A lift-off ABS lid must find its place on a square box and stay there. Two guides of one design are bonded under it, one inside the front wall and one inside the left wall.

Take the lid's underside and the wall's inner face as datums:

- Each wall is 384 mm long inside. Corner reinforcements take 25 mm at both ends.
- At the rear, another bar is bonded under the lid, and two M4 screws through the rear wall hold it. They keep the lid from sliding to the rear or to the right.
- An emergency stop button sits in the left wall. Its inner parts reach up to 17 mm below the lid.
- When the button is struck, the left guide must back the wall against 100 N.
- The lid should drop on without force.
- The cart works indoors, and 100 guides are needed each year.

One sawn ABS bar, 20 x 12 mm and 320 mm long, serves both places, because it can be bonded on either face. ABS takes the same cement as the lid.

The length leaves 7 mm to the reinforcement at each end: (384 - 50 - 320) / 2.

On the left the bar lies flat and hangs down 12 mm, which clears the button's parts by 5 mm. Standing on edge it would reach 20 mm down and hit them. Flat, it also has the larger bond: 320 x 20 = 6,400 mm2, or 0.016 MPa at 100 N. At the front it stands on edge, and 20 mm of it guides the lid.

Bonded 0.3 mm from the wall, it lets the lid drop on freely, yet the wall soon meets it when the button is struck. The lid then passes the push on to its rear screws.

The part in CadQuery (millimetres):

```python
"""Front cleat, also used on the left.

On the left, the face at z = 0 is bonded to the lid. At the front, that face looks at the wall, and the one at y = 10 is bonded.
"""

import cadquery as cq

CLEAT_L = 320
CLEAT_W = 12
CLEAT_H = 20

result = cq.Workplane("XY").rect(CLEAT_L, CLEAT_H).extrude(-CLEAT_W)
```
